- Guides the shaft of a hand-turned hoist swivel sideways; a separate thrust bearing carries the weight.
- Shaft: hardened and ground, 19.88 mm, pushed in from below.
- Housing: steel, 24.00 mm bore, 13 mm deep from the bearing's top face to a web with a 21 mm hole.
- The part must stay put in the housing and must not touch the bearing's washer.
- Side load: 390 N when the load hangs 5° out of line; slow, occasional turning.
- Packed with grease at assembly, with no way to add more.
- Yearly need: 200.

Slow turning on a hardened shaft, greased once, suits phosphor bronze. The outside is 24.07 mm, a 0.07 mm press fit that needs no other fixing.

Pressing closes the bore by about the same amount. It is therefore turned to 20.00 mm and ends near 19.93 mm, which leaves 0.05 mm running play on the shaft.

The length is 12.5 mm. Pressed up against the web, the bush stops 0.5 mm short of the bearing washer. The average side pressure is 390 / (20 × 12) = 1.6 MPa; a leaning shaft will load the ends more.

Both outer edges have 0.5 mm chamfers for pressing in. The bore has one at the lower end only, where the shaft enters.

CAD program (CadQuery, mm):

```python
"""Bush."""

import cadquery as cq

LEAD_IN = 0.5
BEARING_BORE = 20
BUSH_D = 24
BUSH_L = 12.5
PRESS = 0.07

bush = (
    cq.Workplane("XY")
    .circle((BUSH_D + PRESS) / 2)
    .extrude(BUSH_L)
    .edges("%CIRCLE")
    .chamfer(LEAD_IN)
    .faces(">Z")
    .workplane()
    .hole(BEARING_BORE)
    .faces("<Z")
    .edges(cq.selectors.RadiusNthSelector(0))
    .chamfer(LEAD_IN)
)

result = bush
```
